A welder leads a robot by this half of a hand grip. Datum: the tool flange's face and axis; Z points to the torch, Y out of this half.
- The other half meets it at Y = 0. Its two 2.9 mm tapping screws come through at X/Z = −26/31 and 60/95 mm.
- Flange disc: 68 mm across, Z = 0 to 8 mm, with a groove 2.5 mm wide and 64 mm across its floor, centred at Z = 4 mm.
- Far end: a spigot 73 mm across, Z = 116 to 122 mm, centred at X = 39.3 mm. Two struts lean between disc and spigot.
- A force sensor 75 mm across lies behind the flange and must not be touched.
- Carries a 16 mm push button and a grommet for a 7 mm hole.
- 150 N sideways pull; welding spatter.
- 5,000 a year.

The hand's force has to reach the flange disc and the spigot, and never the sensor directly. A rib inside the shell enters the disc's groove, and the far end closes round the spigot. The collar over the sensor keeps 0.5 mm clear all round.

Between them the grip is a leaning oval, 82 mm wide over both halves, that follows the struts. I mould it in flame-retardant PC-ABS with a 2.5 mm wall; spatter rules out an ordinary grade, and 5,000 a year pay for the mould. The grip's hollow follows the lean 2.5 mm inside the skin, measured square to it: a hollow that starts 2.5 mm further along Z but is not shifted with the lean would leave 1.4 mm near the flange on the −X side and 3.2 mm on the +X side. Between collar and grip, clear of the sensor, the hollow draws in, because a straight step would leave 1.4 mm near X/Y = 21/33 mm. Even so, the wall is only about 2 mm at that spot, short of the 2.5 mm elsewhere. The other half's designer is asked for the same hollow, so that the walls match at the seam.

Splitting at Y = 0 lets the oval leave the mould without slides. Two tapered bosses take the tapping screws in 2.3 mm holes. The button's and grommet's holes do not face along the mould's opening, so they are drilled afterwards. The 150 N pull is to be tested on the rib and the bosses.

The part in build123d (millimetres):

```python
"""Front shell. The front half (side 1) carries the button and the screws' bosses, the back half their wells."""

import functools
import math
from collections import namedtuple
from build123d import *

DIE_DRAFT = 1
PITCH = {2: 0.4, 2.5: 0.45, 3: 0.5, 4: 0.7, 5: 0.8, 6: 1, 8: 1.25}
DRILL_POINT = 140
SENSOR_R = 37.5
MOUNT_LEAN = 20
MOUNT_LENGTH = 122
DISC_R = 34
DISC_T = 8
DISC_GROOVE_R = 32
SHELL_RIB = 1.5
STRUT_END = 116
MOUNT_OFFSET = (STRUT_END - DISC_T) * math.tan(math.radians(MOUNT_LEAN))
SHELL_WALL, SHELL_COLLAR = 2.5, -14
SHELL_ROWS = [(-3, -7, 47, 41), (110, 36.5, 44.5, 41)]  # z, centre, half length, half width
SPINE_R, SPINE_PROUD, SPINE_LENGTH, DIMPLE_R, DIMPLE_AT = 7, 3, 100, 2.5, (-49, 0, -5.5)  # a rib along the seam, and a dimple in the ledge over it
SHELL_SCREWS = [(-26, 31), (60, 95)]  # x, z; from the far side
BUTTON_AT, GROMMET_AT = (34, 60), (10, 50)  # z, angle
FOOT_SPIGOT_R = 36.5
ORIGIN, FLIP = Location(), Rot(180, 0, 0)


def frame(origin, x, z):
    return Plane(origin, x_dir=x, z_dir=z).location


def up(z):
    return Pos(0, 0, z)


def turn(angle):
    return Rot(0, 0, angle)


def slope(angle):
    return math.tan(math.radians(angle))


Holes = namedtuple("Holes", "name places kind d depth through pitch", defaults=(False, None))


def outline(points):
    """A sketch through (u, v) corners; a third number rounds that corner."""
    with BuildSketch() as sketch:
        with BuildLine():
            Polyline(*[p[:2] for p in points], close=True)
        make_face()
        for u, v, r in (p for p in points if len(p) == 3):
            fillet(sketch.vertices().sort_by_distance((u, v, 0))[0], r)
    return sketch.sketch


def spin(points, at=ORIGIN, mode=Mode.ADD):
    """Revolves (radius, z) corners about the Z axis of a place."""
    revolve(at * Plane.XZ.location * outline(points), at.z_axis, mode=mode)


def oblong(length, width, r=0):
    return outline([(a * length / 2, b * width / 2, r)[:3 if r else 2] for a, b in ((-1, -1), (1, -1), (1, 1), (-1, 1))])


def drafted(length, width, r, z0, z1, draft, at=ORIGIN, mode=Mode.ADD):
    """A block with these sizes at z1 that widens toward z0."""
    grow = abs(z1 - z0) * slope(draft)
    loft([at * up(z0) * oblong(length + 2 * grow, width + 2 * grow, r and r + grow), at * up(z1) * oblong(length, width, r)], ruled=True, mode=mode)


def tap_drill(holes):
    """Pitch, core diameter and drilled depth of tapped holes."""
    pitch = holes.pitch or PITCH[holes.d]
    return pitch, round(holes.d - pitch, 2), holes.depth + (0 if holes.through else 2 * pitch)


def drill(*groups):
    for holes in groups:
        r, depth = holes.d / 2, holes.depth
        corners = [(0, 0), (r, 0), (r - depth * (holes.kind == "sink"), -depth)]
        if holes.kind == "tap" and not holes.through:
            _, core, depth = tap_drill(holes)
            r = core / 2
            corners += [(r, -holes.depth), (r, -depth)]
        pointed = holes.kind in ("drill", "ream", "tap") and not holes.through
        corners.append((0, -depth - pointed * r / slope(DRILL_POINT / 2)))
        cutter = turned(corners)
        add([place * turn(45) * cutter for place in holes.places], mode=Mode.SUBTRACT)


def turned(points, *holes):
    with BuildPart() as part:
        spin(points)
        drill(*holes)
    return part.part


def from_below(places):
    return [place * FLIP for place in places]


def oval(z, x, a, b):
    with BuildSketch(Plane.XY.offset(z)) as sketch:
        with Locations((x, 0)):
            Ellipse(a, b)
    return sketch.sketch


@functools.cache
def shell_body(inset=0):
    """A collar round the flange, a ledge, a leaning oval grip with a spine, and a rounded foot; inset gives the room inside."""
    (z0, x0, a0, b0), (z1, x1, a1, b1) = SHELL_ROWS
    collar, foot = SENSOR_R + 0.5 + SHELL_WALL - inset, FOOT_SPIGOT_R + SHELL_WALL - inset
    lean, taper = (x1 - x0) / (z1 - z0), (a1 - a0) / (z1 - z0)
    level, step = inset * math.hypot(1, lean), inset / 4  # the inset is square to the leaning skin, so it is longer when measured level
    rows = [(SHELL_COLLAR - inset, 0, collar, collar), (z0 - 4 + inset, -step, collar - step, collar - step), (z0 + inset, x0 + inset * lean, a0 + inset * taper - level, b0 - inset)]
    if inset:  # clear of the sensor, the room draws in to keep 2 mm of wall where the skin turns from collar to grip
        rows = [rows[0], (z0 - 4, 0, collar, collar), *rows[1:]]
    rounds = []
    for angle in range(0, 76, 15):  # the foot is rounded
        down, inward = math.sin(math.radians(angle)) / math.sin(math.radians(75)), (1 - math.cos(math.radians(angle))) / (1 - math.cos(math.radians(75)))
        z = z1 + (MOUNT_LENGTH - z1 - 1.5 * inset) * down
        x = x1 + (z - z1) * slope(MOUNT_LEAN)
        rounds.append((z, x + (MOUNT_OFFSET - x) * inward, foot + (a1 - level - foot) * (1 - inward), b1 - inset + (foot - b1 + inset) * inward))
    with BuildPart() as body:
        loft([oval(*row) for row in [*rows, rounds[0]]], ruled=True)
        loft([oval(*row) for row in rounds])
        r, spine = SPINE_R - inset, frame((x0 - a0, 0, z0), (z1 - z0, 0, x0 - a0 - x1 + a1), (x1 - a1 - x0 + a0, 0, z1 - z0))
        spin([(0, inset), (r, 1 + inset, r / 2), (r, SPINE_LENGTH - 1 - inset, r / 2), (0, SPINE_LENGTH - inset)], spine * Pos(SPINE_R - SPINE_PROUD, 0, 4))
        if inset:
            extrude(oval(*rounds[-1]), 3 * inset)
    return body.part


def on_shell(z, angle):
    """A place on the grip's skin, with Z pointing outward."""
    (z0, *first), (z1, *last) = SHELL_ROWS
    x, a, b = (u + (v - u) * (z - z0) / (z1 - z0) for u, v in zip(first, last))
    c, s = math.cos(math.radians(angle)), math.sin(math.radians(angle))
    return frame((x + a * c, b * s, z), (-a * s, b * c, 0), (c / a, s / b, -c / a * slope(MOUNT_LEAN)))


BUTTON, GROMMET = on_shell(*BUTTON_AT), on_shell(*GROMMET_AT)
SHELL_HOLES = [Holes("button", [BUTTON * up(0.1)], "drill", 16.2, 5, True), Holes("grommet", [GROMMET * up(0.1)], "drill", 7, 4, True)]
SHELL_SEAT = 2.5


def shell_bosses(side):
    return [Pos(x, 0, z) * Rot(-90 * side, 0, 0) for x, z in SHELL_SCREWS]


def screw_well(wall=0, floor=0):
    return [(0, SHELL_SEAT - floor), (3.2 + wall, SHELL_SEAT - floor), (3.2 + wall + 50 * slope(DIE_DRAFT), 50), (0, 50)]


side = 1
drilled = True

with BuildPart() as rib:  # it bears in the disc's groove, so the hand's force goes through the sensor
    drafted(4 * DISC_R, SHELL_RIB, 0, 45, -1, 0.55, up(DISC_T / 2) * Rot(-90 * side, 0, 0))
    Hole(DISC_GROOVE_R + 0.15)
with BuildPart() as room:
    add(shell_body(SHELL_WALL))
    add(rib.part, mode=Mode.SUBTRACT)
    for boss in shell_bosses(side):
        spin([(0, -1), (2.8, -1), (3.3, 50), (0, 50)] if side > 0 else screw_well(1.8, SHELL_SEAT + 1), boss, Mode.SUBTRACT)
with BuildPart() as shell:
    add(shell_body())
    add(room.part, mode=Mode.SUBTRACT)
    with Locations(Pos(DIMPLE_AT) * Rot(0, -90, 0)):
        Sphere(DIMPLE_R, mode=Mode.SUBTRACT)
    split(bisect_by=Plane.ZX, keep=Keep.TOP if side > 0 else Keep.BOTTOM)
    if side > 0:
        drill(*SHELL_HOLES * drilled, Holes("screws", from_below(shell_bosses(side)), "flat", 2.3, 8))
    else:
        for boss in shell_bosses(side):
            spin(screw_well(), boss, Mode.SUBTRACT)
        drill(Holes("screws", from_below(shell_bosses(side)), "drill", 3.2, SHELL_SEAT, True))

result = shell.part
```
